- Datum: the wearer's ankle axis; y up the shank, z outward, with z = 0 in the middle of the foot link.
- Function: lower half of a telescoping shank that only measures. It slides on a rod and carries the ankle joint.
- Rod: 12 mm ground steel at z = 2.8. Closed, its end stands at y = 30. The part must slide 138 mm down it and stay guided.
- The rod's outward side has a 5.1 mm keyway for an M5 guide screw. Its inward side carries a position track, read by an M4 sprung wiper. Both sit at y = 174.
- Foot link: 10 mm thick, boss radius 15 mm, turning with a 10 mm pin 19.7 mm long. A 4 mm stop pin belongs at y = 12.2.
- Angle sensor on the outward side: M8 × 0.75 bush, 6 mm shaft.
- Ankle strap: M4 screw on the outward face at y = 95.
- Load: 60 N sideways at the ankle. Needed: 4 a year.

Slide and joint go in one aluminium block, 26 mm square and 198 mm up from the axis, so nothing between them can work loose. The bore is 171 mm deep: 138 mm of travel, 30 mm of rod still inside when open, and 3 mm to spare. Only the mouth guides. A 14 mm seat there takes a 20 mm long plain bush, and the rest is drilled 13 mm, clear of the rod. The walls are 6.5 mm, and 6 mm at the bush. At the bush 60 N × 188 mm gives only about 4 N/mm².

At the lower end a 10.4 mm slot takes the foot link. The block sits off-centre on it, with a 5 mm cheek inward and 10.6 mm outward. The thick cheek holds the end of the pin's bore and then 6 mm of thread for the sensor's bush, so the sensor needs no bracket.

Outline and slot are milled. The deep bore and the cross threads are drilled in a jig.

The part in FreeCAD (millimetres):

```python
"""Inner ankle fork. Slides on the rod, on a bush in the mouth of its bore."""

import FreeCAD as App
import Part
from FreeCAD import Vector

DRILL_POINT = 0.3  # height of a 118 degree point, times the diameter
PRESS = 0.025  # seats of dowels are reamed this much under size
POT_BUSH_D = 8
SLOT_W, SLOT_DEPTH, INNER_FORK_W = 10.4, 17, 26
FORK_IN = -SLOT_W / 2 - 5  # the faces of a fork, outward of its slot's middle
FORK_OUT = FORK_IN + INNER_FORK_W
FORK_MID = (FORK_IN + FORK_OUT) / 2
INNER_PIN_D = 10
INNER_BORE_L = 20
INNER_STOP_R, INNER_STOP_D = 12.2, 4
ANKLE_FORK_L = 198
SLIDER_BORE = (13, 171)
SLIDER_BUSH = (14, 20)
GUIDE_SCREW_DEPTH = 24
TRACK_WIPER_D = 4
ANKLE_STRAP_Y = 95


def blind_hole(d, depth):
    """The room of a drilled hole down -z, with its point."""
    down = Vector(0, 0, -1)
    bore = Part.makeCylinder(d / 2, depth, Vector(0, 0, 0), down)
    return bore.fuse(Part.makeCone(d / 2, 0, DRILL_POINT * d, Vector(0, 0, -depth), down))


def across(at, way):
    """A place at a point, with its z along a direction."""
    return App.Placement(at, App.Rotation(Vector(0, 0, 1), way))


def inner_fork(body, way):
    """Cuts a joint's fork into the end of a body that runs on in direction way: slot, pin bore, sensor thread and stop pin."""
    slot = Part.makeBox(2 * INNER_FORK_W, 2 * SLOT_DEPTH, SLOT_W, Vector(-INNER_FORK_W, -SLOT_DEPTH, -SLOT_W / 2))
    base = Vector(0, 0, FORK_IN)
    pin_bore = Part.makeCylinder(INNER_PIN_D / 2, INNER_BORE_L, base)
    sensor_bore = Part.makeCylinder(POT_BUSH_D / 2, INNER_FORK_W + 1, base)
    stop = Part.makeCylinder((INNER_STOP_D - PRESS) / 2, INNER_FORK_W + 2, Vector(0, way * INNER_STOP_R, FORK_IN - 1))
    for tool in (slot, pin_bore, sensor_bore, stop):
        body = body.cut(tool)
    return body


GUIDE_SCREW_Y = ANKLE_FORK_L - GUIDE_SCREW_DEPTH

half = INNER_FORK_W / 2
right, left = Vector(half, 0, FORK_IN), Vector(-half, 0, FORK_IN)
end_right, end_left = Vector(half, ANKLE_FORK_L, FORK_IN), Vector(-half, ANKLE_FORK_L, FORK_IN)
outline = Part.Wire([
    Part.Arc(left, Vector(0, -half, FORK_IN), right).toShape(),
    Part.LineSegment(right, end_right).toShape(),
    Part.LineSegment(end_right, end_left).toShape(),
    Part.LineSegment(end_left, left).toShape(),
])
fork = Part.Face(outline).extrude(Vector(0, 0, INNER_FORK_W))

mouth = across(Vector(0, ANKLE_FORK_L, FORK_MID), Vector(0, 1, 0))
for d, depth in (SLIDER_BORE, (SLIDER_BUSH[0], SLIDER_BUSH[1] + 0.5)):
    fork = fork.cut(blind_hole(d, depth).transformed(mouth.toMatrix()))
for y, d in ((GUIDE_SCREW_Y, 5), (ANKLE_STRAP_Y, 4)):
    fork = fork.cut(Part.makeCylinder(d / 2, INNER_FORK_W / 2, Vector(0, y, FORK_OUT), Vector(0, 0, -1)))
fork = fork.cut(Part.makeCylinder(TRACK_WIPER_D / 2, INNER_FORK_W / 2, Vector(0, GUIDE_SCREW_Y, FORK_IN)))

result = inner_fork(fork, 1)
Part.show(result)
```
